Cover for a rotor's speed controller, below the motor at the end of a spar. It carries no thrust, but hangs in the rotor's downwash and must let the controller cool. 32 a year.

Origin: where spar and motor axes cross; X outward, Z up.

- The spar is a 40 mm tube that comes from inboard.
- The motor's bracket fills X −43 to −27, Y ±26, Z −42 to 97, with a shelf on top out to X 32. It has M4 threads in both sides at X −35, Z 0. The cover's screws, M4 × 20, run on through them into holes in the spar and so pin the bracket to it; they must be in whenever the rotor runs.
- The motor, 107 mm across, starts at Z 97.
- The controller fills X 23 to 43, Y ±25, Z −34 to 91. Eight fins, 44 mm across in all, reach out to X 53 and should stand in the wash.
- Three 5.5 mm leads leave inboard above the spar and loop up to the motor.

The cover goes on last, with everything wired, and comes off for service without undoing any of it.

Since all is wired before it arrives, the cover is a cup that slides up from below. A 41 mm slot, open at the top, lets it pass the spar; the motor's leads and cooling air use what stays open above. A second opening, 48 mm wide, passes the fins with 2 mm to spare at each side.

The cup is 94 × 74 mm and ends 0.5 mm under the motor. Walls of 2 mm do for a part without load. Ribs 1.5 mm proud stiffen the long sides, and a 28 mm collar steadies the cup on the spar. Five slots in the floor let the air out downwards.

Inside, two bosses reach to 0.1 mm from the bracket, so that the M4 screws don't pull the walls in.

The inward bosses and their screw holes would need slides in a mould. At 32 a year I print it in PA12 powder, which needs neither tool nor supports.

The model, in CadQuery:

```python
"""Pod."""

import cadquery as cq

SPAR_D = 40
POD_XS, POD_HALF, POD_ZS, POD_WALL, POD_CORNER = (-48, 46), 37, (-55, 97), 2, 12
POD_COLLAR, POD_RIB, POD_RIB_XS = 28, 3, (-20, -4, 12, 28)
WEB_XS = (-43, -27)
MOUNT_W = 52
SHELF_T = 6
WEB_X = sum(WEB_XS) / 2
ESC = (20, 50, 125)
FINS = 8
FIN_PITCH = 6
CLEAR = {3: 3.4, 4: 4.5, 5: 5.5, 6: 6.6, 8: 9, 10: 11}  # ISO 273 medium
SIDES = (1, -1)
ESC_TOP = POD_ZS[1] - SHELF_T

length, middle = POD_XS[1] - POD_XS[0], sum(POD_XS) / 2
pod = (
    cq.Workplane("XY", origin=(middle, 0, POD_ZS[0]))
    .box(length, 2 * POD_HALF, POD_ZS[1] - POD_ZS[0] - 0.5, centered=(True, True, False))
    .edges("|Z")
    .fillet(POD_CORNER)
    .faces(">Z")
    .shell(-POD_WALL)
    .faces("<Z")
    .edges()
    .chamfer(1)
)

boss = (
    cq.Workplane("XZ", origin=(WEB_X, -(MOUNT_W / 2 + 0.1), 0))
    .circle(6)
    .extrude(POD_HALF - MOUNT_W / 2 - 2)
)
bolt = cq.Workplane("XZ", origin=(WEB_X, 0, 0)).circle(CLEAR[4] / 2).extrude(2 * POD_HALF, both=True)
pod = pod.union(boss).union(boss.mirror("XZ")).cut(bolt)

ribs = (
    cq.Workplane("XY", origin=(0, 0, sum(POD_ZS) / 2))
    .pushPoints([(x, side * POD_HALF) for x in POD_RIB_XS for side in SIDES])
    .box(POD_RIB, POD_RIB, POD_ZS[1] - POD_ZS[0] - 16)
)
pod = pod.union(ribs)

# collar round the spar
collar_r = SPAR_D / 2 + 0.5 + POD_WALL
collar = (
    cq.Workplane("YZ", origin=(POD_XS[0], 0, 0))
    .moveTo(-collar_r, SPAR_D / 2)
    .lineTo(-collar_r, 0)
    .threePointArc((0, -collar_r), (collar_r, 0))
    .lineTo(collar_r, SPAR_D / 2)
    .close()
    .extrude(-POD_COLLAR)
)
pod = pod.union(collar)

# it slides up past the spar; air and the motor's leads use the same slot
spar_slot = (
    cq.Workplane("YZ", origin=(POD_XS[0] - POD_COLLAR, 0, POD_ZS[1]))
    .slot2D(2 * POD_ZS[1] + SPAR_D + 1, SPAR_D + 1, 90)
    .extrude(POD_COLLAR + POD_WALL + 1)
)
pod = pod.cut(spar_slot)

# and past the speed controller's fins
fin_slot = cq.Workplane("XY", origin=(POD_XS[1], 0, ESC_TOP - ESC[2] - 2)).box(
    4 * POD_WALL, FINS * FIN_PITCH, 2 * ESC[2], centered=(True, True, False)
)
pod = pod.cut(fin_slot)

# air outlets
outlets = (
    cq.Workplane("XY", origin=(0, 0, POD_ZS[0]))
    .rarray(12, 1, 5, 1)
    .slot2D(46, 5, 90)
    .extrude(POD_WALL)
)
pod = pod.cut(outlets)

result = pod
```
